- Upright wall inside a rack console's rear box. It keeps mains wiring and boards apart from a moving cable arm, and catches the front of the box's lift-off cover.
- Datum: x from the box's mid-plane, y back from the arm's pivot, z up from the box's floor.
- Arm sweeps to y 11; the power supply starts at y 21.
- Moving slides on both sides: inner faces at x ±203.4.
- Cover: underside at z 38.1; side walls between x ±198.5 and ±199.7 hang down to z 20.5. Each has a slot 6.2 high, centred at z 29, and an entry 4 wide that leads up to it from the side's lower edge, at y 22 to 26 once the cover is locked. The cover drops on, then slides back to lock.
- Four cables cross at x -186, z 23.8, in a split grommet with an 11 mm groove. They are laid in from above with plugs already fitted.
- No load beyond a hand lifting the cover.
- 3,000 a year.

This is a plain wall with one foot, laser cut from 1.21 mm steel and bent once. The 13 mm foot is spot welded to the box's floor, and both are then powder coated together.

The wall stands at y 18 to 19.2, between the arm's sweep and the supply. It reaches up to the cover's underside, so the cover closes the compartment along its top edge.

At each end a tongue 5 mm high goes 1.8 mm through the cover's slot, with 0.6 mm above and below. Above the tongue, and for 8 mm below it, the wall is cut back to x ±196.3, which leaves 2.2 mm for the cover's side to pass. Lower down, under the cover's edge, it widens again to x ±201.5.

The cable hole is 11 mm across and opens to the top edge through a 6 mm mouth. A closed hole would mean fitting the plugs after threading the cables.

CAD program (FreeCAD, mm):

```python
"""Partition. Shuts the electronics off from the cable arm.

Here y runs back from the front of the rack ears and z up from their lower edge:
the arm's pivot is at y 458, and the box's floor at z 3.53.
"""

import FreeCAD as App
import Part
from FreeCAD import Vector

SIDES = (1, -1)

T = 1.21
T_CHANNEL = 1.52
RADIUS = 1.2
BEND = T + RADIUS
GROMMET_HOLE = 11
GROMMET_MOUTH = 6
HALF, DEPTH, BOTTOM, TOP = 224, 606, 0.8, 42.8
COVER_X = 199.7
BOX_Y = 448
BOX_Z = BOTTOM + T_CHANNEL
BOX_FLOOR = BOX_Z + T
PARTITION_Y = 476
CLAMP_REACH = 9
CLAMP_R = 5
CLAMP_RISE = 20
CLAMP_X = -177
BOX_EYE_X = CLAMP_X - CLAMP_REACH
BOX_EYE_Z = BOX_Z + CLAMP_RISE + CLAMP_R


def block(x, y, z):
    """A box between three pairs of bounds."""
    size = [abs(b - a) for a, b in (x, y, z)]
    return Part.makeBox(*size, Vector(min(x), min(y), min(z)))


# Bent sheet: a foot on the box's floor and an upright wall
profile = [
    (PARTITION_Y - 12, BOX_FLOOR),
    (PARTITION_Y + T, BOX_FLOOR),
    (PARTITION_Y + T, TOP - T),
    (PARTITION_Y, TOP - T),
    (PARTITION_Y, BOX_FLOOR + T),
    (PARTITION_Y - 12, BOX_FLOOR + T),
]
points = [Vector(-201.5, y, z) for y, z in profile]
result = Part.Face(Part.makePolygon(points + points[:1])).extrude(Vector(2 * 201.5, 0, 0))

for y, z, radius in (
    (PARTITION_Y + T, BOX_FLOOR, BEND),
    (PARTITION_Y, BOX_FLOOR + T, RADIUS),
):
    corner = [e for e in result.Edges if e.CenterOfMass.isEqual(Vector(0, y, z), 1e-4)]
    result = result.makeFillet(radius, corner)

for s in SIDES:
    for z in ((22, 30), (35, TOP)):
        result = result.cut(block((s * (COVER_X - BEND - 1), s * HALF), (BOX_Y, DEPTH), z))

# A hole with a mouth to the sheet's upper edge
grommet_seat = Part.makeCylinder(
    GROMMET_HOLE / 2, T, Vector(BOX_EYE_X, PARTITION_Y, BOX_EYE_Z), Vector(0, 1, 0)
).fuse(
    block(
        (BOX_EYE_X - GROMMET_MOUTH / 2, BOX_EYE_X + GROMMET_MOUTH / 2),
        (PARTITION_Y, PARTITION_Y + T),
        (BOX_EYE_Z, BOX_EYE_Z + 20),
    )
)
result = result.cut(grommet_seat).removeSplitter()

Part.show(result)
```
